Front leg of the outer of two frames that cross under a folding garden table; 1,500 a year, plus a mirrored twin.

Side view, x from the table's middle, z from the floor:

- Hinge: an M8 bolt at (160, 702), passed through from the inside into a bearer 2 mm outside the leg. Slats lie above at z = 730.
- Crossing: an M8 bolt at (0, 390) comes from the inner leg, 2 mm inside this one, and reaches 17 mm in. Nothing may show outside.
- Cross bars on the inside face: centres (-205, 110) at 52° and (163, 653) at 61°. Their tenons are 29.8 x 11.8 mm with round ends, 18 mm long, each locked by a 6 mm peg.
- Foot: a screw-on glide 4 mm thick at x = -293.

Folded, the upper half of the inner leg lies between this leg and the top. The foot may carry 300 N. It stands on wet paving, untreated.

The foot's 300 N acts 293 mm from the crossing and bends the leg there with 88 N·m. In teak 25 mm thick and 42 mm wide, less the bolt's hole, that is about 12 MPa. The leg tapers from about 50 mm at the foot to 35 mm below the head.

It is routed from a planed board. Its edges are shallow arcs that stay within about 8° of the grain. The head is cranked toward the middle, so the leg's body hangs further below the folded top and leaves room for the inner leg. It is rounded to 20 mm about the hinge, so it turns clear of the slats.

Everything but the pegs and the glide's screw enters from the inside. The hinge bolt has an 8.2 mm hole and a recess 18 mm across and 14 mm deep for its head and springs. The crossing has a blind hole, 12 x 22 mm, for a threaded insert. The mortises are 19 mm deep and leave 6 mm of wood. Peg holes enter from the lower edge, where they show least.

The model, in CadQuery:

```python
"""Front outer leg. A leg flat on its board; its inside face is toward +z if hand is 1, toward -z if it is -1."""

from math import acos, atan2, cos, degrees, radians, sin
import cadquery as cq

LEG_T, EASE = 25, 3
LEG_LEAN = 55.5  # of the grain
CROSS_Z = 390
HEEL_X, TOE_X, TOE_H = 259, 324, 6
BELLY_X, BACK_X, NECK_Z = 192, 152.5, 678  # the lower and the upper edge, where the head begins
BELLY_LEAN, BACK_LEAN = 62.5, 61
HINGE_X, HINGE_Z, HEAD_R = 160, 702, 20  # an outer leg's head is cranked, so that the inner one folds between it and the top
NOSE_R = 6.5  # rounds the two corners where the head begins
STRETCHER_X, STRETCHER_Z, STRETCHER_LEAN = -205, 110, 52
UPPER_X, UPPER_Z, UPPER_LEAN = 163.5, 662, 61
UPPER_DROP, UPPER_SET = 8, 4  # the outer upper rail lies lower, and is set back from the folded inner legs
TENON_W, TENON_T, TENON_L, MORTISE_D = 30, 12, 18, 19
PEG_D = 6
UPPER_PEG_L = 30
LOWER_PEG_L = 40
RUN_HOLE, RECESS_D, RECESS_H = 8.2, 18, 14
INSERT_HOLE = 12
INSERT_DEPTH = 22
GLIDE_H = 4
GLIDE_X = 293
GLIDE_PILOT_D, GLIDE_PILOT_DEPTH = 2.1, 18
STRETCHER = cq.Location((STRETCHER_X, STRETCHER_Z, 0), (0, 0, 1), STRETCHER_LEAN)
UPPER = cq.Location((UPPER_X, UPPER_Z, 0), (0, 0, 1), UPPER_LEAN)
OUTER_UPPER = UPPER * cq.Location((-UPPER_DROP, -UPPER_SET, 0))


def polar(length, angle):
    return cq.Vector(length * cos(radians(angle)), length * sin(radians(angle)), 0)


def touch(point, centre, radius, way):
    """Where a line from the point touches a circle; way is 1 anticlockwise of the point, -1 clockwise."""
    ray = point - centre
    return centre + polar(radius, degrees(atan2(ray.y, ray.x) + way * acos(radius / ray.Length)))


hand = -1


def inside(x, z):
    """Workplane on the leg's inside face, facing out of it, at a point of the side view."""
    return cq.Workplane(cq.Plane((x, z, hand * LEG_T / 2), (1, 0, 0), (0, 0, hand)))


# Side view of a leg: two shallow arcs that taper from the level sole to a cranked head
low, high = cq.Vector(BELLY_X, NECK_Z, 0), cq.Vector(BACK_X, NECK_Z, 0)
heel = cq.Vector(-HEEL_X, GLIDE_H, 0)
toe = cq.Vector(-TOE_X, GLIDE_H, 0)
toe_top = cq.Vector(-TOE_X, GLIDE_H + TOE_H, 0)
hinge = cq.Vector(HINGE_X, HINGE_Z, 0)
front_end = touch(low, hinge, HEAD_R, 1)
head_end = touch(high, hinge, HEAD_R, -1)

belly = cq.Edge.makeTangentArc(low, polar(-1, BELLY_LEAN), heel)
back = cq.Edge.makeTangentArc(high, polar(-1, BACK_LEAN), toe_top)
head = cq.Edge.makeTangentArc(front_end, front_end - low, head_end)
outline = cq.Wire.assembleEdges(
    [
        belly,
        cq.Edge.makeLine(heel, toe),
        cq.Edge.makeLine(toe, toe_top),
        back,
        cq.Edge.makeLine(high, head_end),
        head,
        cq.Edge.makeLine(front_end, low),
    ]
)
side_view = (
    cq.Sketch()
    .face(outline)
    .vertices(cq.selectors.NearestToPointSelector(low.toTuple()) + cq.selectors.NearestToPointSelector(high.toTuple()))
    .fillet(NOSE_R)
)

leg = (
    cq.Workplane("XY", origin=(0, 0, -LEG_T / 2))
    .placeSketch(side_view)
    .extrude(LEG_T)
    .faces("|Z")
    .edges()
    .fillet(EASE)
)

# the stretcher and the upper rail, each with the length of its pegs
for rail, length in ((STRETCHER, LOWER_PEG_L), (OUTER_UPPER, UPPER_PEG_L)):
    mortise = (
        cq.Workplane(cq.Plane(rail * cq.Location((0, 0, hand * LEG_T / 2))))
        .slot2D(TENON_W, TENON_T)
        .extrude(-hand * MORTISE_D)
    )
    # where the peg of a rail's tenon enters the lower edge of a leg
    depth = belly.distance(cq.Vertex.makeVertex(*rail.toTuple()[0]))
    peg_place = (
        rail
        * cq.Location((0, -depth, hand * (LEG_T - TENON_L) / 2))
        * cq.Location((0, 0, 0), (1, 0, 0), -90)
    )
    peg = cq.Workplane(cq.Plane(peg_place)).circle(PEG_D / 2).extrude(length, both=True)
    leg = leg.cut(mortise).cut(peg)

leg = (
    leg.copyWorkplane(inside(HINGE_X, HINGE_Z))  # the leg's own bolt
    .cboreHole(RUN_HOLE, RECESS_D, RECESS_H)
    .copyWorkplane(inside(0, CROSS_Z))  # insert for the inner leg's bolt
    .hole(INSERT_HOLE, INSERT_DEPTH)
    .copyWorkplane(cq.Workplane("XZ", origin=(-GLIDE_X, GLIDE_H, 0)))  # pilot hole for the glide
    .hole(GLIDE_PILOT_D, GLIDE_PILOT_DEPTH)
)

# lays the side view on a leg's board, the crossing at its origin
result = leg.translate((0, -CROSS_Z, 0)).rotate((0, 0, 0), (0, 0, 1), -LEG_LEAN)
```
